A lock body sits in a door's cutout with its flange outside, and this part clamps it from behind. Depths count from the flange's back. The door's inside face lies 2.1 mm deep on the thinnest door and 4.1 on the thickest. The body is 25 mm wide where it passes the door. In its middle a 12 mm post ends 16.5 mm deep, tapped M6. The screw is tightened to 1 N m, which pulls about 830 N through a 14 mm washer. Along the body, bosses begin 21 mm from the post's axis on one side and 23 mm on the other. The clamp must bear on the door beside the cutout, which may be 25.5 mm wide, and stay under the flange's 31 mm. Damp air; 100,000 a year.

A U that straddles the body reaches the door on both sides with one screw. The legs stand 27.6 mm apart inside and 30.6 outside, clear of the cutout's edge and hidden by the flange. They are 16.1 mm high: on the thinnest door the web seats on the post after springing 0.2 mm, and on the thickest it stays about 2 mm off and the screw alone sets the clamp.

The web is 39 mm long, which fits between the bosses. Each leg takes half the pull, so at the washer's rim 415 N × 7.5 mm over 39 × 1.52²/6 = 15 mm³ gives 208 MPa. Through the 6.6 mm hole I expect up to 330, so I choose S355 steel and the torque must not be exceeded.

It is made in a progressive die from 1.52 mm strip, with an inside bend radius of one thickness, then tumbled and zinc plated. Each leg's edge has two notches, 5 mm wide and 2.5 deep.

The part in CadQuery (millimetres):

```python
"""Bracket. Z = 0 is the web's rear face, 18 mm deep on the thinnest door; the legs point along +Z, toward the door."""

import cadquery as cq

BRACKET_T = 1.52
BRACKET_L = 39
BRACKET_W = 30.6
BRACKET_Z = -18
NOTCH_L, NOTCH_H, NOTCH_PITCH = 5, 2.5, 23
GASKET_LAND = 1.1
DOOR_T, BRACKET_BITE = 1, 0.2  # the thinnest door, and how far it springs the bracket; the screw takes 1 N m
CLEAR_D = 6.6
BRACKET_H = BRACKET_BITE - GASKET_LAND - DOOR_T - BRACKET_Z


def bracket_side(reach):
    """A notched leg, out to reach on both sides of the middle."""
    notch = cq.Sketch().rect(NOTCH_L, 2 * NOTCH_H).vertices().fillet(0.8).reset()
    return (
        cq.Sketch()
        .rect(BRACKET_L, 2 * reach)
        .vertices()
        .fillet(1.5)
        .reset()
        .rarray(NOTCH_PITCH, 2 * reach, 2, 2)
        .each(lambda loc: notch.moved(loc), mode="s")
        .reset()
    )


inside = (
    cq.Workplane("XY", origin=(0, 0, BRACKET_T))
    .box(BRACKET_W - 2 * BRACKET_T, 2 * BRACKET_L, 2 * BRACKET_H, centered=(True, True, False))
    .faces("<Z")
    .edges("|Y")
    .fillet(BRACKET_T)
)
side = cq.Workplane("YZ").placeSketch(bracket_side(BRACKET_H)).extrude(BRACKET_W, both=True)

bracket = (
    cq.Workplane("XY")
    .box(BRACKET_W, 2 * BRACKET_L, 2 * BRACKET_H, centered=(True, True, False))
    .faces("<Z")
    .edges("|Y")
    .fillet(2 * BRACKET_T)
    .cut(inside)
    .intersect(side)
    .faces("<Z")
    .workplane(origin=(0, 0, 0))
    .hole(CLEAR_D)
)

result = bracket
```
